Fuses in a battery vehicle sit behind an opening in its rear plastic cover. The opening needs a closure that a fitter can take off with one hand tool.

- Opening: 124 × 76 mm, corners R8, in a flat 3 mm ABS wall. Its centre is the datum.
- Two M4 threads lie behind the wall, 80 mm to each side and 23 mm above the datum.
- Free area on the wall's outside: 100 mm to each side, 60 mm below and 55 mm above. Buttons and a handle begin beyond.
- Supply voltage is 25.6 V; no bare metal should face the fuses.
- It is opened a few times a year, and should look like the cover.
- Quantity: 100 a year.

A flat plate over the outside of the opening is enough, since nothing presses on it. Routed from 3 mm ABS, the same sheet as the wall, it matches in colour and surface and insulates. It is not to be cut by laser: ABS melts at the edge and gives off hydrogen cyanide.

It measures 180 × 90 mm with R8 corners. That laps the opening by 28 mm at the sides, where the screws must land, and by 7 mm above and below. It stays 10 mm inside the free area at each side.

Two 4.5 mm holes, 160 mm apart and 23 mm above the middle, meet the given threads. The lower edge is held only by the plate's stiffness, 68 mm below the screws. A finger could lift it slightly, which is acceptable at this voltage and saves two more screws.

CAD program (CadQuery, mm):

```python
"""Fuse hatch."""

import cadquery as cq

BOTH = (-1, 1)
CLEAR = {3: 3.4, 4: 4.5, 5: 5.5, 6: 6.6, 8: 9}
COVER_T = 3
RIB_LEVELS = (36, 183)
HATCH = (180, 90)
HATCH_R = 8
HATCH_Z = 160
HATCH_SCREW_Y = 80


hatch = (
    cq.Workplane("XY")
    .rect(*HATCH)
    .extrude(COVER_T)
    .edges("|Z")
    .fillet(HATCH_R)
    .cut(
        cq.Workplane("XY")
        .pushPoints([(s * HATCH_SCREW_Y, RIB_LEVELS[1] - HATCH_Z) for s in BOTH])
        .circle(CLEAR[4] / 2)
        .extrude(COVER_T)
    )
)

result = hatch
```
